A pool cleaning robot draws water through a slot in its floor plate. Something must surround the slot, so that the suction works close to the ground and still lets the robot cross grit and joints.

- Datum: the plate's underside at the slot's centre, 14 mm above the ground. The plate is 2.5 mm thick; the slot is 172 mm across the robot (x) and 26 mm along it (y).
- Flow 15 m³/h, at about 1 m/s under the edge, so that sand lifts.
- Holes in the plate for holding it: eight of 5 mm at x = ±20 and ±60, y = ±29; four of 12.4 mm at x = ±100, y = ±29.
- Four coil springs with a 13 mm bore stand on top of the plate over the larger holes. This part must keep them in place.
- Chlorinated water and sand. Fitted by hand, without screws or glue.
- 40,000 a year.

15 m³/h at 1 m/s asks for about 42 cm² of opening. A frame of 240 x 66 mm has a perimeter of 612 mm. With its lips ending 6 mm above the ground, that gives 37 cm², and the slits between the lips add about 2.

The lips are 1.6 mm thick and split into short lengths with 2 mm slits, eight on each long side and two on each end. A pebble bends one lip and leaves the others in place.

TPE is soft enough to bend and can be injection moulded with its fasteners in one piece. Eight barbed plugs, 5 mm thick with 6.4 mm heads, are pulled through the small holes. Without a tail, a plug's nose jams with its tip only 1.1 mm deep in the 2.5 mm plate, so nothing stands out above to pull, and a soft plug swells when it is pushed. So each plug has a tail on its tip, 4 mm thick and 15 mm long. Nearly 14 mm of it stand out above the plate when the nose meets the hole, enough to grip; the tail is cut off at the nose after fitting.

Four hollow studs go through the larger holes. Their 13.8 mm heads squeeze through 12.4 mm, snap out above the plate and grip the 13 mm bore of the springs. The hollow lets a stud give on its way through the plate and out of the mould.

The model, in CadQuery:

```python
"""Skirt."""

from math import radians, tan
import cadquery as cq

WALL = 2.5
DRAFT = 0.6
SIDES = (-1, 1)

FLOOR_Z = 14
SKIRT, SKIRT_GAP, PLUG_ROWS = (120, 33), 6, [s * 29 for s in SIDES]  # 39 cm2 under and between its lips
SKIRT_PLUGS = [(x, y) for x in range(-60, 61, 40) for y in PLUG_ROWS]
SPRINGS = [(x, y) for x in (-100, 100) for y in PLUG_ROWS]
STUD_D = 12.4
STUD_HEAD = 13.8
PLUG_D = 5
PLUG_TAIL = (4, 15)  # thickness and length; it is cut off at the nose after fitting


def turned(profile):
    """A profile (r, height) revolved about the Z axis."""
    return cq.Workplane("XZ").polyline(profile).close().revolve(360, (0, 0, 0), (0, 1, 0)).val()


def plug(grip):
    """A barbed stud that is pulled by its tail through a hole in a wall of thickness grip."""
    r, (d, length) = PLUG_D / 2, PLUG_TAIL
    return turned([
        (0, -0.5), (r, -0.5), (r, grip + 0.05), (r + 0.7, grip + 0.05), (r + 0.7, grip + 0.8), (d / 2, grip + 3.5),
        (d / 2 - length * tan(radians(DRAFT)), grip + 3.5 + length), (0, grip + 3.5 + length),
    ])


x, y = SKIRT
frame = cq.Workplane("XY", origin=(0, 0, -1)).box(2 * x, 2 * y, 2).edges("|Z").fillet(2)
opening = cq.Workplane("XY", origin=(0, 0, -1)).box(2 * x - 16, 2 * y - 16, 2).edges("|Z").fillet(2)

step = 2 * x / 8
lip_height = FLOOR_Z - SKIRT_GAP - 1
lips = (
    cq.Workplane(cq.Plane((0, 0, -1), (1, 0, 0), (0, 0, -1)))
    .rarray(step, 2 * y - 1.6, 8, 2)
    .rect(step - 2, 1.6)
    .extrude(lip_height, taper=1)
    .rarray(2 * x - 1.6, y - 2.5, 2, 2)
    .rect(1.6, y - 4.5)
    .extrude(lip_height, taper=1)
)

neck, head = STUD_D / 2, STUD_HEAD / 2
stud = turned([
    (0, -2), (head + 2, -2), (head + 2, 0), (neck, 0), (neck, WALL + 0.05), (head, WALL + 0.05), (head, 8),
    (neck - 0.6, 11), (4, 11), (3.8, 0), (0, 0),
])
barb = plug(WALL)

plugs = cq.Workplane("XY").pushPoints(SKIRT_PLUGS).eachpoint(lambda loc: barb.moved(loc), combine=True)
studs = cq.Workplane("XY").pushPoints(SPRINGS).eachpoint(lambda loc: stud.moved(loc), combine=True)

result = frame.cut(opening).union(lips).union(plugs).union(studs)
```
